- The moving half of a contactor's AC magnet; it pulls the contacts shut. Datum: middle of its pole plane, z away from the fixed core, y along the magnet.
- Fixed core: 17 thick; middle pole 10 wide, outer poles 6.5 wide ending at y ±22. Its middle pole stands 0.2 low.
- Flux: 0.23 mWb peak in the middle pole, 50 Hz.
- Coil: the bore is 18 x 11, and the middle pole runs in it over a 5 mm stroke. The coil's flanges end at y ±15.1.
- Carrier: a tray 17.4 x 44.5 and 5 deep, its floor at z 16.7. A grooved 3 mm pin crosses at y 0, z 14.2 and must be tight in this part.
- The outer poles strike the fixed core at each closing.

Alternating flux would heat a solid block, so the armature is a stack of 33 sheets of M400-50A, 0.5 mm thick. With their coating they make 17 mm.

The middle leg is 10 mm wide: 0.23 mWb / (10 x 16.5 mm²) = 1.4 T. Half the flux turns each way into the yoke, so 5 mm of yoke carries the same density. The outer legs are 6.5 mm wide and leave 0.4 mm to the coil's flanges. Beside their 2.1 mm rivet holes the density rises to about 1.6 T over a short length.

There are only two rivet holes, both in the outer legs. Rivet heads on the middle leg would use up most of its 0.5 mm clearance in the bore. The pin hole is 3 mm, so that the grooved pin grips.

All three poles are ground in one plane after riveting, because the fixed core already provides the air gap.

The part in FreeCAD (millimetres):

```python
"""Armature, drawn standing on the back of its yoke.

Here z = 0 is the yoke's back and z runs toward the fixed core. The pole plane,
which is the datum of the list above, lies at z = 16.7, so z there is 16.7 minus z here.
"""

import FreeCAD as App
import Part
from FreeCAD import Vector

FIT = 0.1
STACK = 17
CORE_L, YOKE, MIDDLE_LEG, OUTER_LEG = 44, 5, 10, 6.5
ARMATURE_H = 16.7
PIN_D = 3
PIN_Z = YOKE / 2
RIVET_D = 2
RIVETS = [((CORE_L - OUTER_LEG) / 2, 9.5), ((OUTER_LEG - CORE_L) / 2, 9.5)]


def hole(y, z, diameter):
    """A cylinder along X through the whole stack."""
    return Part.makeCylinder(diameter / 2, STACK + 2, Vector(-STACK / 2 - 1, y, z), Vector(1, 0, 0))


core = Part.makeBox(STACK, CORE_L, ARMATURE_H, Vector(-STACK / 2, -CORE_L / 2, 0))
bottom_edges = [
    e for e in core.Edges
    if abs(e.CenterOfMass.z) < 1e-6 and abs(abs(e.CenterOfMass.y) - CORE_L / 2) < 1e-6
]
core = core.makeChamfer(1, bottom_edges)

slot_w = CORE_L / 2 - OUTER_LEG - MIDDLE_LEG / 2
cuts = [
    Part.makeBox(STACK + 2, slot_w, ARMATURE_H - YOKE + 1, Vector(-STACK / 2 - 1, y, YOKE))
    for y in (MIDDLE_LEG / 2, -MIDDLE_LEG / 2 - slot_w)
]
cuts += [hole(y, z, RIVET_D + FIT) for y, z in RIVETS]
cuts.append(hole(0, PIN_Z, PIN_D))

result = core.cut(cuts)
Part.show(result)
```
